An RF matching box for plasma chambers needs a fixed inductance in series with its tuning capacitor.

- Reactance: about 112 ohm at 13.56 MHz (1.3 microhenry).
- Duty: 60 A rms continuously. The lower end reaches 9 kV peak to earth.
- Datum: the upper connection, on the strap's rear face; x right, y rearward, z up.
- Connections: two level copper straps, 20 mm wide, with their rear faces at y = 0. Their M5 clearance holes are at x = 0, z = 0 and at x = -100, z = -100 mm. The space between the straps is open to the front.
- Room: capacitor bodies begin at x = 11 and x = -114 mm. Earthed metal lies at y = 124 and z = 35 mm, and behind y = 65 mm also at x = 13 mm. A live screw head lies at z = -113 mm. Stay 8 mm from earthed metal.
- Cooling: fan air from the left, room at 5 to 40 C, no water.
- Quantity: 400 a year.

At 13.56 MHz the current keeps to a skin about 18 micrometres deep, so surface counts and a solid bar would gain nothing. I wind the coil from 12 mm copper tube with a 1 mm wall. Its 1.47 m has about 0.037 ohm, which makes 60² × 0.037 = 133 W. I allow 235 W, as current crowds between turns and adds about 75% at this pitch.

Five turns on an 86 mm mean diameter at 20 mm pitch give 1.31 microhenry. The pitch leaves 8 mm of air between turns.

Five whole turns bring both ends to the same side, 100 mm apart. Straight 60 mm legs leave there, one up and one down, and the left-hand winding sends each to its own strap.

The last 24 mm of each leg is pressed to 2 mm thick and pierced 5.5 mm, 10 mm from the tip. The flat starts 14 mm from the hole, so the thicker tube stays 4 mm clear of the strap's edge.

The copper stays bare, because a plating bath would be trapped inside the tube.

The part in CadQuery (millimetres):

```python
"""Coil. Wound about z, which points left in the box; x points forward and y up. The brief's datum is at (44, 50, 0) here.
Both ends are pressed flat and pierced for M5. It stays bare, as a plating bath would be trapped in it."""

from math import pi
import cadquery as cq

CLEAR = {2.5: 2.9, 3: 3.4, 4: 4.5, 5: 5.5, 6: 6.6}
TUBE, TUBE_WALL, COIL_R, COIL_PITCH, COIL_TURNS = 12, 1, 43, 20, 5
COIL_LEG, COIL_FLAT, COIL_EYE = 60, 24, 10

flat_w, round_leg = pi * (TUBE - TUBE_WALL) / 2 + TUBE_WALL, COIL_LEG - COIL_FLAT - 1.2 * TUBE
straight = flat_w / 2 - TUBE_WALL
flat = (
    cq.Workplane("XY", origin=(0, 0, COIL_LEG - COIL_FLAT))
    .moveTo(TUBE_WALL, -straight)
    .lineTo(TUBE_WALL, straight)
    .threePointArc((0, flat_w / 2), (-TUBE_WALL, straight))
    .lineTo(-TUBE_WALL, -straight)
    .threePointArc((0, -flat_w / 2), (TUBE_WALL, -straight))
    .close()
)
end_circle = cq.Wire.makeCircle(TUBE / 2, cq.Vector(0, 0, round_leg), cq.Vector(0, 0, 1))
transition = cq.Solid.makeLoft([end_circle, flat.val()])
eye = (
    cq.Workplane("YZ", origin=(0, 0, COIL_LEG - COIL_EYE))
    .circle(CLEAR[5] / 2)
    .extrude(TUBE, both=True)
)
leg = (
    cq.Workplane("XY")
    .circle(TUBE / 2)
    .circle(TUBE / 2 - TUBE_WALL)
    .extrude(round_leg)
    .union(cq.Workplane(obj=transition))
    .union(flat.extrude(COIL_FLAT))
    .cut(eye)
)

helix = cq.Wire.makeHelix(COIL_PITCH, COIL_PITCH * COIL_TURNS, COIL_R, lefthand=True)
part = (
    cq.Workplane("XZ", origin=(COIL_R, 0, 0))
    .circle(TUBE / 2)
    .circle(TUBE / 2 - TUBE_WALL)
    .sweep(cq.Workplane(obj=helix), isFrenet=True)
)
for angle, z in ((-90, 0), (90, COIL_PITCH * COIL_TURNS)):
    part = part.union(leg.rotate((0, 0, 0), (1, 0, 0), angle).translate((COIL_R, 0, z)))

result = part
```
